Inside a servo motor's holding brake, a disc turns with the shaft and is clamped between two steel plates when power is lost. Design the carrier; its linings are bought.

The linings are rings of 61 x 49 x 1.5 mm, glued to both faces with 0.05 mm of glue. Carrier and linings together are 5.0 mm thick.

The hub on the shaft has twelve straight-sided teeth. Each is 5 mm wide at its root, 17.8 mm from the axis, and 3.4 mm wide at its flat tip, 20 mm from the axis. The carrier must slide freely along it by a few tenths, and may rock on it by 1.2° in all.

Torque reaches 11 N m, standing still; the brake isn't used for stopping. Released, the disc runs at up to 5000 rpm. Wear dust is about, but no oil. Quantity: 20,000 a year.

What the linings and glue leave of the 5.0 mm is 1.9 mm, and that is the carrier's thickness. It is blanked from thicker DC01 sheet and ground on both faces. The linings are ground too, once they are bonded, because the stack's thickness sets the brake's air gap.

The rim is 61 mm, flush with the linings. The hole repeats the hub's teeth with 0.12 mm of play, so the disc slides even with some dust in the splines. On the sloping flanks this gives about 0.16 mm each way, or about 1° in all, which is allowed.

Thin as it is, the carrier bears the torque. 11 N m at 19 mm radius is 580 N, or 48 N a tooth. On a flank of 2.2 x 1.9 mm that makes about 12 MPa, which soft steel takes easily at standstill.

The part in build123d (millimetres):

```python
"""Brake disc."""

import math
from build123d import *

DISC_T = 1.9
DISC_D = 61
SPLINES = 12
SPLINE_ROOT_D = 36
SPLINE_D = 40
SPLINE_PLAY = 0.12


def around(points, count):
    """One sector's (x, y) points, repeated round the axis."""
    return [tuple(Vector(x, y).rotate(Axis.Z, 360 * k / count))[:2] for k in range(count) for x, y in points]


def mirrored(points):
    return [(x, -y) for x, y in points] + points[::-1]


def spline_outline(play=0):
    """Twelve straight-sided teeth; the disc's hole is larger by the play."""
    root, tip = SPLINE_ROOT_D / 2 + play, SPLINE_D / 2 + play
    return around(mirrored([(root * math.cos(math.radians(9)), 2.5 + play), (tip, 1.7 + play)]), SPLINES)


with BuildPart() as disc:
    with BuildSketch():
        Circle(DISC_D / 2)
        Polygon(*spline_outline(SPLINE_PLAY), align=None, mode=Mode.SUBTRACT)
    extrude(amount=DISC_T)

result = disc.part
```
